Small electronic modules in a model aircraft must be held to a flat plywood tray, shielded from motor vibration, and changed now and then.

- Three modules, each on one piece: 20 x 13, 20 x 16 and 20 x 20 mm.
- One circuit board, 50 x 30 mm, on two pieces. Screw heads, 5 mm across and 2.1 high, stand out under it on a pattern of 30 x 24 mm. Solder tails stand out 1.4 mm along its middle.
- At most 15 g on each piece, at 6 g.
- The same piece everywhere; 50,000 a year.

Double-sided foam tape holds, damps and peels off again, so no module needs screws of its own. I die-cut it from sheet.

The circuit board sets the thickness. At 3 mm its screw heads clear the tray by 0.9 mm, and the solder tails sink into the soft foam. It also sets the length: 18 mm laid across the board fits between the screw heads with 0.5 mm to spare at each end.

The width is 14 mm. That overhangs the narrowest module by 0.5 mm a side, which I accept to keep one size. The load is under 1 N on some 250 mm². Corners of 2 mm radius are less apt to lift.

CAD program (FreeCAD, mm):

```python
"""Tape pad."""

import FreeCAD as App
import Part
from FreeCAD import Vector

PAD = (18, 14, 3)  # double-sided foam tape

pad = Part.makeBox(*PAD, Vector(-PAD[0] / 2, -PAD[1] / 2, 0))
corners = [e for e in pad.Edges if abs(e.CenterOfMass.z - PAD[2] / 2) < 1e-6]
pad = pad.makeFillet(2, corners)

result = pad
Part.show(result)
```
